A hand-sensing toy sends an infrared beam outward from its rim. This part holds the lamp and shapes the beam. Distances run back from the centre of the mouth, along the beam.

- Hold a standard 3 mm lamp, 5.2 mm long with a 1 mm flange, pushed in from behind. The flange stays outside.
- Let light out only at the mouth, within roughly 15° of the axis. Receivers sit nearby.
- Lie in a round seat of 5.7 mm bore.
- Be held down by two spring hooks, 3.7 mm to either side of the axis and 8 mm back. Each takes a 1.5 mm round lug.
- Stop against a step 12.55 mm back, whose face leans 10° away toward its top edge, 1.97 mm below the axis. A child's finger may push on the mouth with 10 N.
- Moulds have two halves and no side cores.
- Quantity: 400,000 a year.

Stray light would blind the receivers, so the tube is black ABS with walls of about 1 mm. It is injection moulded and drawn along its axis. The mould parts through the lugs, and a pin from each half forms the bore. The pins meet where it is narrowest.

The length is 12.5 mm, which leaves 0.05 mm to the step. With the flange on the back face, the lens ends 8.3 mm behind a 3.7 mm mouth. Light from its centre leaves within atan(1.85/8.3) = 12.6°.

The lamp's bore is about 3.1 mm. Three sharp ribs, 1 mm long, stand into the lamp's path by 0.12 mm and grip it without a tight bore all round.

The front is 5.6 to 5.7 mm across for the seat, and the tail is 5.1 mm. The step leans away, so the tail's lower edge touches it first and has to bed in. Spread over the 1.3 mm² that overlap, a 10 N push gives about 8 MPa; the edge itself needs a test. The two lugs span 8.8 mm, enough to pass right under the hooks.

CAD program (FreeCAD, mm):

```python
"""Sensor tube."""

import FreeCAD as App
import Part
from FreeCAD import Vector

CRUSH, CRUSH_BACK = 0.12, 0.4                  # how far crush ribs stand into what they grip, and their depth
TUBE_L, TUBE_D, TUBE_BACK_D, TUBE_BORE = 12.5, 5.6, 5.1, 3.6
LUG_AT, LUG_D, LUG_SPAN = 8, 1.5, 8.8
GRIP_L, TUBE_RIB_L = 2.6, 1                    # the lamp's bore and its crush ribs
LED3_D = 3

ORIGIN, X, Z = Vector(0, 0, 0), Vector(1, 0, 0), Vector(0, 0, 1)


def section(*points):
    """A radial section from (radius, height) corners."""
    corners = [Vector(r, 0, z) for r, z in points]
    return Part.Face(Part.makePolygon(corners + corners[:1]))


def crush_rib(length, lead_in):
    """A sharp rib with its edge on the z axis and its back toward +x; beyond its length the edge slopes back into the wall."""
    profile = Part.makePolygon([ORIGIN, Vector(CRUSH_BACK, -CRUSH_BACK, 0), Vector(CRUSH_BACK, CRUSH_BACK, 0), ORIGIN])
    rib = Part.Face(profile).extrude(Vector(0, 0, length + lead_in))
    slope = section((0, length), (CRUSH_BACK, length + lead_in), (0, length + lead_in))
    slope.translate(Vector(0, -CRUSH_BACK, 0))
    return rib.cut(slope.extrude(Vector(0, 2 * CRUSH_BACK, 0)))


def make_sensor_tube():
    """The mouth lies at the origin, and the beam leaves along +z. Crush ribs grip a T-1 lamp, whose flange stops on the back face."""
    tube = section((TUBE_BORE / 2 + 0.05, 0), (TUBE_D / 2 - 0.2, 0), (TUBE_D / 2, -0.3), (TUBE_D / 2, -3.2), (TUBE_D / 2 + 0.05, -LUG_AT),
                   (TUBE_BACK_D / 2 + 0.08, -LUG_AT - 0.8), (TUBE_BACK_D / 2, -TUBE_L), (LED3_D / 2 + 0.25, -TUBE_L), (LED3_D / 2 + 0.08, -TUBE_L + 0.3),
                   (LED3_D / 2 + 0.05, GRIP_L - TUBE_L), (TUBE_BORE / 2 - 0.03, -LUG_AT)).revolve(ORIGIN, Z, 360)
    rib = crush_rib(TUBE_RIB_L, 0.8)
    rib.rotate(ORIGIN, X, 180)
    rib.translate(Vector(LED3_D / 2 - CRUSH, 0, GRIP_L - TUBE_L))
    ribs = [rib.rotated(ORIGIN, Z, angle) for angle in (30, 150, 270)]
    lug = Part.makeCylinder(LUG_D / 2, (LUG_SPAN - TUBE_D) / 2 + 0.5, Vector(TUBE_D / 2 - 0.5, 0, -LUG_AT), X)
    lugs = [lug, lug.rotated(ORIGIN, Z, 180)]
    return tube.multiFuse(ribs + lugs).removeSplitter()


result = make_sensor_tube()
Part.show(result)
```
